One rigid circuit board carries the electronics of a toy quadcopter and joins its four motors; design its outline and holes, with the datum at the craft's centre and the nose at +y. Motors 6 mm across pass through it at x and y ±16 mm, each lifting up to 7 g, and two moulded shells clamp it along a fuselage 21 mm wide, from y -18.6 to 14, and along arms to the motors, 47° forward of x in front and 25° back behind. Snap loops 7.1 mm wide join the shells on both sides of each motor, square to its arm, and the board must stay within 5.1 mm of the motor's centre where they pass. The upper shell locates it by 2.75 mm spigots at (±9.4, 7.7) and (±7.4, -13). A charge socket has 0.32 mm square pins at (±0.625, -13.15), a switch has 0.8 mm pegs at (8.1, -2.5) and (8.1, -5.5), and the cell's two 26 AWG wires come up at (±3.9, -14.1). We build 200,000 a year, and they must survive falls from 1.5 m.

Being frame and circuit at once, the board is glass-epoxy laminate, 1 mm thick, etched and then routed from a panel.

The outline follows the fuselage and runs out along four arms to rings of 9.1 mm outside and 6.2 mm bore. Flight hardly loads it: even without help from the shells, 0.07 N on a 7 mm lever, at a neck about 4 mm wide, gives 0.7 MPa. Falls set the need for a stiff, strong sheet.

The spigot holes are 2.85 mm, so they have 0.05 mm of play a side, against 0.1 mm round the motors. The spigots therefore locate the board, and the rings don't fight the motors' own seats.

Holes of 0.5 mm pass the socket's pins, which measure 0.45 mm across corners. The switch pegs get 0.9 mm and the stripped cell wires 1.1 mm. Six small rounded stubs on the rings are what remains of the tabs that hold the board in its panel. At the snap loops the rings reach only 4.55 mm from the motor's centre, of the 5.1 mm allowed; the stubs that reach further, up to 5.4 mm, stand between the loops, at the arms' outer ends.

The part in build123d (millimetres):

```python
"""Frame board."""

import functools
import math
from itertools import accumulate
from build123d import *

POD = 16
FRONT_ARM, REAR_ARM = 47, -25
PODS = {"front left": (-POD, POD, 180 - FRONT_ARM), "front right": (POD, POD, FRONT_ARM), "rear right": (POD, -POD, REAR_ARM), "rear left": (-POD, -POD, 180 - REAR_ARM)}
SCREWS = [(side * x, y) for x, y in ((9.4, 7.7), (7.4, -13)) for side in (-1, 1)]  # inboard of the arms' necks
PLAN = [(-2, -20.4), (0, -18.6), (2.2, -17.1), (4.2, -16.3), (6.3, -15.8), (8.4, -15.5), (10, -15.7), (11.3, -16.6), (12.5, -18.1), (14.5, -19.5), (17.5, -19.4),
        (19.6, -16.5), (18.4, -13.2), (15.5, -12.2), (13.3, -12.1), (11.3, -11.8), (10.1, -10.6), (9.9, -8.6), (10.2, -6.5), (10.5, -4), (10.3, -1.8), (9.9, 0.3),
        (9.8, 2.2), (10.4, 4.2), (11.7, 7), (13.3, 9.5), (14.8, 10.9), (16.6, 11.9), (18.8, 13.5), (19.6, 16.8), (17.5, 19.4), (14, 19.2), (12.1, 17.3),
        (11, 15.2), (10.3, 13.3), (9.7, 11.9), (9, 11.5), (8.3, 11.9), (7.1, 12.7), (5, 13.3), (2.2, 13.7), (0, 14), (-2, 14.3)]
BOARD_T = 1
RING_R, RING_BORE = 4.55, 6.2
NUBS, NUB_R = [(POD, 26, 5.4), (-POD, -26, 5.2), (-POD, -57, 5)], 0.5  # stubs of the panel's tabs on the right rings: (y of the pod, heading, reach)
SPIGOT_HOLE = 2.85
CELL_PAD_X = 3.9
CELL_PAD_Y = -14.1
CELL_PAD_HOLE = 1.1
SOCKET_Y = -17.6
PIN_PITCH = 1.25
PIN_BACK = 4.45
PIN_HOLE = 0.5
SWITCH_X = 8.1
SWITCH_Y = -4
PEG_HOLE = 0.9
PEG_PITCH = 3
POD_PLACES = [Location((x, y, 0), heading) for x, y, heading in PODS.values()]


@functools.cache
def plan():
    """The half plan as a curve, and stations on it: (parameter, point, inward direction)."""
    knots = [0, *accumulate(math.dist(a, b) for a, b in zip(PLAN, PLAN[1:]))]
    curve = Edge.make_spline([Vector(p) for p in PLAN], parameters=knots)
    places = [0, *(t for a, b in zip(knots, knots[1:]) for t in ((a + b) / 2, b))]
    points = [Vector(curve.geom_adaptor().Value(t)) for t in places]
    return curve, [(t, p, Vector(0, 0, 1).cross(curve.tangent_at(p))) for t, p in zip(places, points)]


def nub(reach):
    with BuildSketch() as stub:
        Polygon((reach - 1.6, -1.5), (reach + 0.3, 0), (reach - 1.6, 1.5), align=None)
        fillet(stub.vertices().sort_by(Axis.X)[-1], NUB_R)
    return stub.sketch


def board_outline():
    with BuildSketch() as outline:
        add(Face(Wire([plan()[0], Edge.make_line(PLAN[-1], PLAN[0])])))
        with Locations((POD, POD), (POD, -POD)):
            Circle(RING_R)
        add([Location((POD, y), heading) * nub(reach) for y, heading, reach in NUBS])
        split(bisect_by=Plane.YZ)
        mirror(about=Plane.YZ)
        with Locations(*POD_PLACES):
            Circle(RING_BORE / 2, mode=Mode.SUBTRACT)
    return outline.sketch


with BuildPart() as board:
    extrude(board_outline(), amount=BOARD_T, dir=(0, 0, 1))
    with Locations(*[(x, y, BOARD_T) for x, y in SCREWS]):
        Hole(SPIGOT_HOLE / 2)
    with Locations(*[(side * PIN_PITCH / 2, SOCKET_Y + PIN_BACK, BOARD_T) for side in (-1, 1)]):
        Hole(PIN_HOLE / 2)
    with Locations(*[(side * CELL_PAD_X, CELL_PAD_Y, BOARD_T) for side in (-1, 1)]):
        Hole(CELL_PAD_HOLE / 2)
    with Locations(*[(SWITCH_X, SWITCH_Y + side * PEG_PITCH / 2, BOARD_T) for side in (-1, 1)]):
        Hole(PEG_HOLE / 2)

result = board.part
```
